- One of a facing pair that holds a drone's camera and keeps motor vibration from it.
- Datum: frame centre; x to the left, y aft, z up from the top of the lower plate.
- The lower plate's top is at z 0 and the upper plate's underside at z 25. Both are 2 mm thick, with a slot of 2.2 × 4.6 mm (long way fore and aft) at x 10.75, y −37.9.
- The camera's side lies at x 10. Its screw axis is at z 16 and must slide 1.5 mm either way from y −40.1.
- The screw sits in a metal sleeve: flange 6.4 × 1.5 mm, then a neck 3.4 mm across and 1.2 mm long, then a bead 4.0 mm across; 3.6 mm long in all. The plate must hold the sleeve yet let it turn and slide.
- A pillar 3.5 mm thick stands at (16, −47).
- The camera's weight puts at most 0.2 N on it.
- 500 a year, indoors.

Isolation and grip both call for a soft material, so the plate is TPU, 2.5 mm thick. Its inner face lies at x 9.75 and presses the camera by 0.25 mm. It is 25.3 mm tall in a 25 mm bay, so it is held under slight pressure and can't rattle. Tabs of 2.0 × 4.4 mm enter the two slots. The lower one ends flush; the upper one stands 1.7 mm above its shoulder and so ends about 0.3 mm below the top of its 2 mm plate.

The sleeve's slot is 3.1 mm wide, 0.3 mm less than the neck, so the TPU holds the sleeve where it is set. Behind this land the slot opens to 4.2 mm for the bead. A raised boss, 1.5 mm high with sloping sides, surrounds the flange and sinks it flush. The boss clears the pillar.

The part is injection moulded. Every recess opens to the inner or the outer face, so the tool needs no slides, and the outer walls have 1° of draft. The outer face also has a shallow pocket near the bottom.

The part in build123d (millimetres):

```python
"""Left camera plate. Lies on its inner face: x is the frame's y, and y the frame's z."""

from build123d import *

PLATE = 2.0
ARM = 3.0
BAY = 20.0                      # clear height over the deck, a middle plate that lies on the arms and ends behind this part
DECK_TOP = ARM + PLATE
ROOF = DECK_TOP + BAY           # clear height of the camera bay
LEAD_IN = 0.3
CHEEK = 2.5
CHEEK_SQUEEZE = 0.3             # the plates are taller than the bay, so that they can't rattle
DRAFT = 1
TAB_Y, TAB_LONG, TAB_THICK = -37.9, 4.6, 2.2
TAB_PLAY = 0.2
CAMERA_Y, CAMERA_Z = -40.1, 16
CAMERA_TRAVEL = 3.0
BOSS_R, BOSS_HIGH, BOSS_LAND = 5.7, 1.5, 0.2
RECESS = 1.2
SLEEVE_D = 4.0
FLANGE_D, FLANGE_PLAY = 6.4, 0.4
NECK_D, NECK_LONG = 3.4, 1.2    # the bead behind the neck keeps the sleeve in its plate
SLEEVE_GRIP = 0.3               # the slot is narrower than the neck, so that the TPU holds it where it is set
BEAD_PLAY = 0.2
CHEEK_HIGH = ROOF + CHEEK_SQUEEZE
CHEEK_EDGE = [(-44.2, 0), (-31.4, 0), (-31.4, 11), (-36.4, CAMERA_Z), (-31.4, 21), (-31.4, CHEEK_HIGH), (-43.6, CHEEK_HIGH), (-46.7, 18.5), (-47.2, 15)]
CHEEK_RECESS = [(-42.3, 2, 1.5), (-33.5, 2, 1.8), (-33.5, 7.9, 1.5), (-43.4, 7.9, 1.5)]


def rounded(corners):
    """A face inside straight lines, with a radius at each corner."""
    with BuildSketch(mode=Mode.PRIVATE) as face:
        with BuildLine():
            FilletPolyline([c[:2] for c in corners], radius=[c[2] for c in corners], close=True)
        make_face()
    return face.sketch


with BuildPart() as cheek:
    with BuildSketch():
        Polygon(*CHEEK_EDGE, align=None)
        with Locations((CAMERA_Y, CAMERA_Z)):
            SlotCenterToCenter(CAMERA_TRAVEL, 2 * (BOSS_R + BOSS_LAND))
    extrude(amount=CHEEK, taper=DRAFT)
    with BuildSketch() as tabs:
        with Locations((TAB_Y, ROOF / 2)):
            Rectangle(TAB_LONG - TAB_PLAY, ROOF + 2 * PLATE)
        chamfer(tabs.vertices(), LEAD_IN)
    extrude(amount=TAB_THICK - TAB_PLAY, taper=DRAFT)
    with BuildSketch(Plane.XY.offset(CHEEK)), Locations((CAMERA_Y, CAMERA_Z)):
        SlotCenterToCenter(CAMERA_TRAVEL, 2 * BOSS_R)
    extrude(amount=BOSS_HIGH, taper=45)
    with BuildSketch(Plane.XY.offset(CHEEK)), Locations((CAMERA_Y, CAMERA_Z)):
        SlotCenterToCenter(CAMERA_TRAVEL, FLANGE_D + FLANGE_PLAY)
    extrude(amount=BOSS_HIGH, taper=-DRAFT, mode=Mode.SUBTRACT)
    with BuildSketch(), Locations((CAMERA_Y, CAMERA_Z)):
        SlotOverall(CAMERA_TRAVEL + NECK_D, NECK_D - SLEEVE_GRIP)
    extrude(amount=CHEEK, mode=Mode.SUBTRACT)
    ramp = (SLEEVE_D + BEAD_PLAY - NECK_D + SLEEVE_GRIP) / 2
    with BuildSketch(Plane.XY.offset(CHEEK - NECK_LONG - ramp)) as bead_room, Locations((CAMERA_Y, CAMERA_Z)):
        SlotCenterToCenter(CAMERA_TRAVEL, SLEEVE_D + BEAD_PLAY)
    extrude(amount=ramp, taper=45, mode=Mode.SUBTRACT)
    extrude(bead_room.sketch, amount=-CHEEK, mode=Mode.SUBTRACT)
    with BuildSketch(Plane.XY.offset(CHEEK)):
        add(rounded(CHEEK_RECESS))
    extrude(amount=RECESS, dir=(0, 0, -1), taper=45, mode=Mode.SUBTRACT)

result = cheek.part
```
